A bottle-top burette is fastened to its reagent bottle by this part, and must still turn in it afterwards so that the spout can be aimed. With z = 0 at the bottle's rim, the GL45 neck has a 45 x 4 mm thread from z = -3 to -19 mm, and other standard bottles may have their shoulder at -24 mm; the instrument's PTFE flange, 42 mm across and 3 mm thick, lies on the rim under a body 38 mm across and has to be pulled down by hand with about 1.5 N m. A housing surrounds the part from z = -5 mm up with 57 mm inside, and its four ribs end at z = 5.8 mm; the part meets drips of ethanol, dilute acid and alkali, is steamed at 121 °C, and is needed 2,000 times a year.

Aiming after fastening calls for a screw cap that is separate from the instrument and only holds its flange. It is moulded in PP, which bears the drips and the steam, on a core that unscrews from the thread.

A lip 2.5 mm thick reaches over the flange. With a friction of 0.2 in the thread and 0.1 between lip and PTFE, 1.5 N m pulls with 1,500 / (0.2 x 22.5 + 0.64 + 0.1 x 20) = about 210 N, and on 227 mm² of lip that is 0.9 MPa. There is 0.2 mm of play round the body and 0.3 mm round the flange, so only the clamped faces rub when the instrument is turned. Turned anticlockwise, it drags the collar with 210 x 0.1 x 20 = 420 N mm, and the thread holds with 210 x (0.2 x 22.5 - 0.64) = about 810 N mm, so the collar stays tight. The top ends 0.3 mm under the housing's ribs, which keep the collar down.

The thread ends at z = -13 mm, so 10 mm of it engages: two and a half turns. A plain skirt goes on to -23 mm, over the rest of the bottle's thread and 1 mm short of a standard shoulder. Sixteen shallow flutes in the 52 mm outside give the fingers a hold.

The part in FreeCAD (millimetres):

```python
"""Collar. GL45 cap: it turns between the instrument's flange and the housing's ribs, and pulls the flange onto the bottle's rim."""

from math import radians, tan

import FreeCAD as App
import Part
from FreeCAD import Vector

GL_D = 45
WALL = 2.5
BLOCK_R = 19
FLANGE_R = 21
FLANGE_H = 3
COLLAR_R, COLLAR_DROP, COLLAR_THREAD, FLUTES = 26, 23, 13, 16  # a GL45 cap, tight in two and a half turns, 1 clear of the standard's shoulder
COLLAR_TOP = FLANGE_H + WALL


def revolved(profile):
    """A profile of (radius, height) turned about z."""
    points = [Vector(r, 0, z) for r, z in profile]
    face = Part.Face(Part.makePolygon(points + points[:1]))
    return face.revolve(Vector(0, 0, 0), Vector(0, 0, 1), 360)


mouth = GL_D / 2 + 0.3
collar = revolved([(mouth + 0.7, -COLLAR_DROP), (COLLAR_R, -COLLAR_DROP), (COLLAR_R - 0.4, COLLAR_TOP), (BLOCK_R + 0.2, COLLAR_TOP), (BLOCK_R + 0.2, FLANGE_H),
                   (FLANGE_R + 0.3, FLANGE_H), (FLANGE_R + 0.3, 0), (GL_D / 2, -1.2), (GL_D / 2, -COLLAR_THREAD), (mouth, -COLLAR_THREAD - 0.3), (mouth + 0.15, 0.6 - COLLAR_DROP)])

# the outer top edge
rim = [e for e in collar.Edges
       if isinstance(e.Curve, Part.Circle) and e.Curve.Radius > BLOCK_R + 1 and e.CenterOfMass.z > COLLAR_TOP - 0.01]
collar = collar.makeFillet(1, rim)

# the flutes narrow downwards
flute_r = 8.4 / 2
flute_bottom = 2 - COLLAR_DROP
flute_h = COLLAR_TOP - flute_bottom
flute = Part.makeCone(flute_r - flute_h * tan(radians(0.6)), flute_r, flute_h, Vector(COLLAR_R + 3, 0, flute_bottom))
collar = collar.cut([flute.rotated(Vector(0, 0, 0), Vector(0, 0, 1), i * 360 / FLUTES) for i in range(FLUTES)])

result = collar
Part.show(result)
```
